This part joins a walking robot's leg to the servo that swings it. 6,000 a year, for indoor use.

Measure from the vertical swing axis, x outward. Underneath, at x = 0, sits a servo horn with a 7 mm hub, a 2 mm centre screw and an arm along x. The arm has screw holes every 2 mm from x = 4.5 to 14.5.

Further out, a second servo lies on its side against the underside, from x = 41.8 to 64.5. M3 screws at x = 36 and 66 clamp it against a matching plate below. They stand 4.5 mm either side of the centreline, on one diagonal or the other depending on the leg. The shin swings past 8.6 mm from the centreline, on either side.

The foot pushes up with 2.1 N, 58.6 to 63 mm from the axis. The swing servo stalls at 0.18 N m.

A flat plate does this job, so it is laser-cut from 3 mm acrylic. It is symmetrical, with four clamp holes of 3.4 mm, so one shape serves either diagonal.

The plate is 16 mm wide over its whole length. That leaves 1.8 mm of material beside the clamp holes and 0.6 mm to the passing shin.

The arm screw uses the fifth horn hole, at 12.5 mm. At stall it then carries 0.18 / 0.0125 = 14 N.

Bending at the centre screw sets the width over the horn. A neck of 5.6 to 7 mm would hold both horn screws, but only 3.65 mm of width would remain at the centre one, so 2.1 × 58.6 = 123 N mm would give 22 MPa, rising to 24 MPa at 63 mm. Acrylic breaks near 70 MPa but crazes in time above about 10 MPa. At over twice that stress, a neck would craze at the centre screw and in time crack there. With the full 16 mm, 13.8 mm remains at the centre screw, and 2.1 × 63 = 132 N mm gives 6.4 MPa.

The part in FreeCAD (millimetres):

```python
"""Upper hip plate."""

import FreeCAD as App
import Part
from FreeCAD import Vector

SHEET = 3
CORNER = 1
SMALL_CLEAR = 2.2
M3_CLEAR = 3.4
HORN_HOLES = [4.5 + 2 * k for k in range(6)]
HIP_W = 16  # over the horn too: a neck of 5.6 to 7 mm would craze at the centre screw
HIP_NOSE = 3
CLAMP_X, CLAMP_L, CLAMP_W, CLAMP_EDGE = 51, 30, 9, 3.3
HIP_ARM_HOLE = HORN_HOLES[4]

end = CLAMP_X + CLAMP_L / 2 + CLAMP_EDGE
plate = Part.makeBox(end + HIP_NOSE, HIP_W, SHEET, Vector(-HIP_NOSE, -HIP_W / 2, 0))
plate = plate.makeFillet(CORNER, [e for e in plate.Edges if e.BoundBox.ZLength > SHEET / 2])

holes = [Part.makeCylinder(SMALL_CLEAR / 2, SHEET + 2, Vector(x, 0, -1)) for x in (0, HIP_ARM_HOLE)]
for x in (CLAMP_X - CLAMP_L / 2, CLAMP_X + CLAMP_L / 2):
    for y in (-CLAMP_W / 2, CLAMP_W / 2):
        holes.append(Part.makeCylinder(M3_CLEAR / 2, SHEET + 2, Vector(x, y, -1)))

result = plate.cut(holes)
Part.show(result)
```
